The floor of a benchtop pipetting machine, 150 a year for dry indoor use, carries a frame loaded with 800 N and, as ballast, must weigh at least 11 kg. With x from the middle, y back from the head's axis and z up from this part's underside, two 12 mm cheeks stand on it at x ±95, with M5 threads at y -35, 35, 130 and 190; below come M6 foot studs at x ±100, y -65 and 225, and M4 cover screws at x ±113.5, y -20, 85, 185 and at y -94, x 0, ±48. A 57 mm square motor hangs through at 0, 0 beside an 8 mm sensor at -48, 12.4, switches 27 mm across at x ±75, z 22 reach back to y -64, an M4 earth screw lands at -30, 235, and the housing leaves x ±121.5, y -102.5 to 254, with R26.5 front corners.

Weight and stiffness are both wanted, and room is short, so this is steel: S235 plate, laser cut in one thickness, then drilled, tapped and powder coated. The threads are plugged for coating, and a circle of 12 mm round the earth screw is masked: it must stay bare metal, or the coat insulates the plate from its earth. At 25 mm it weighs about 767 cm² × 2.5 cm × 7.85 g/cm³ = 15 kg. A 12 mm plate would weigh 7.2 kg and miss the 11 kg.

The outline is 242 x 354 mm with 26 mm front corners, which leaves 0.5 mm to the housing at the front and sides.

One window, 88 x 62 mm, takes both motor and sensor. It is shifted 13 mm to the left, so the motor has 2.5 mm of air on three sides and the sensor stands in the rest. The switches lie at the height of the plate, so two notches 30 mm wide run back to y -48, 16 mm behind the longer switch, for its cable.

The cheeks' screws pass through 5.5 mm holes from below. Feet, covers and earth screw have blind threads that end inside the plate.

The model, in FreeCAD:

```python
"""Base plate."""

import FreeCAD as App
import Part
from FreeCAD import Vector

HALF_W = 125
FRONT_Y = -106
BACK_Y = 256
BOTTOM_Z = 15
SHEET = 2
BEND_R = 2
BASE_R = 30
FOOT_X = 100
FOOT_YS = (-65, 225)
STOP_X = 75
POWER_X = -75
FLOOR_T = 25  # thick for stiffness under the frame, and for weight as ballast
FLOOR_Z = BOTTOM_Z + SHEET
CHEEK_X = 95
CHEEK_Z = FLOOR_Z + FLOOR_T
MOTOR_WINDOW, MOTOR_WINDOW_X, SWITCH_NOTCH = (88, 62), -13, (30, 58)
UP = Vector(0, 0, 1)
DOWN = Vector(0, 0, -1)


def both(x, others):
    return [(s * x, v) for s in (-1, 1) for v in others]


THREAD_PITCH = {3: 0.5, 4: 0.7, 5: 0.8, 6: 1}
CLEARANCE = {2.9: 3.4, 3: 3.4, 3.5: 3.9, 4: 4.5, 4.8: 5.3, 5: 5.5, 6: 6.6}

# Rows of screws: d, length, grip, way, z, points
FEET = both(FOOT_X, FOOT_YS)
FOOT_STUDS = (6, 10, 0, DOWN, FLOOR_Z, FEET)
FLOOR_SCREWS = (5, 35, FLOOR_T, DOWN, FLOOR_Z, both(CHEEK_X, (-35, 35, 130, 190)))
APRON_SCREWS = (4, 8, SHEET, DOWN, BOTTOM_Z, [(x, FRONT_Y + 12) for x in (-48, 0, 48)])
SIDE_SCREWS = (4, 8, SHEET, DOWN, BOTTOM_Z, both(HALF_W - 11.5, (-20, 85, 185)))
FLOOR_EARTH = (4, 8, 0.8, UP, CHEEK_Z + 0.8, [(-30, 235)])


def holes(shape, seats, way, d, top, bottom):
    """Cuts a round hole at each place, between two heights on its axis."""
    for seat in seats:
        shape = shape.cut(Part.makeCylinder(d / 2, top - bottom, seat + way * bottom, way))
    return shape


def screw_holes(shape, z0, clear=(), blind=()):
    """Cuts the holes for rows of screws into the piece that stands at this height."""
    for d, length, grip, way, z, points in clear:
        seats = [Vector(x, y, z - z0) for x, y in points]
        shape = holes(shape, seats, way, CLEARANCE[d], 0, -grip)
    for d, length, grip, way, z, points in blind:
        seats = [Vector(x, y, z - z0) for x, y in points]
        pitch = THREAD_PITCH[d]
        shape = holes(shape, seats, way, d, -grip, -length - 2 * pitch)
        shape = holes(shape, seats, way, d - pitch, -grip, -length - 5 * pitch)
    return shape


def upright_edges(shape):
    return [e for e in shape.Edges if e.BoundBox.ZLength > FLOOR_T / 2]


def rounded(w, h, r, x, y):
    """A block as thick as the plate, centred on (x, y), with rounded corners."""
    block = Part.makeBox(w, h, FLOOR_T, Vector(x - w / 2, y - h / 2, 0))
    return block.makeFillet(r, upright_edges(block))


def base_plan(inset, back):
    w, front, r = HALF_W - inset, FRONT_Y + inset, BASE_R - inset
    block = Part.makeBox(2 * w, back - front, FLOOR_T, Vector(-w, front, 0))
    return block.makeFillet(r, [e for e in upright_edges(block) if e.CenterOfMass.y < 0])


part = base_plan(BEND_R + SHEET, BACK_Y - 4)
part = part.cut(rounded(*MOTOR_WINDOW, 4, MOTOR_WINDOW_X, 0))
for x in (STOP_X, POWER_X):
    part = part.cut(rounded(SWITCH_NOTCH[0], 2 * SWITCH_NOTCH[1], 6, x, FRONT_Y))
part = screw_holes(part, FLOOR_Z, clear=[FLOOR_SCREWS], blind=[FOOT_STUDS, APRON_SCREWS, SIDE_SCREWS, FLOOR_EARTH])

result = part
Part.show(result)
```
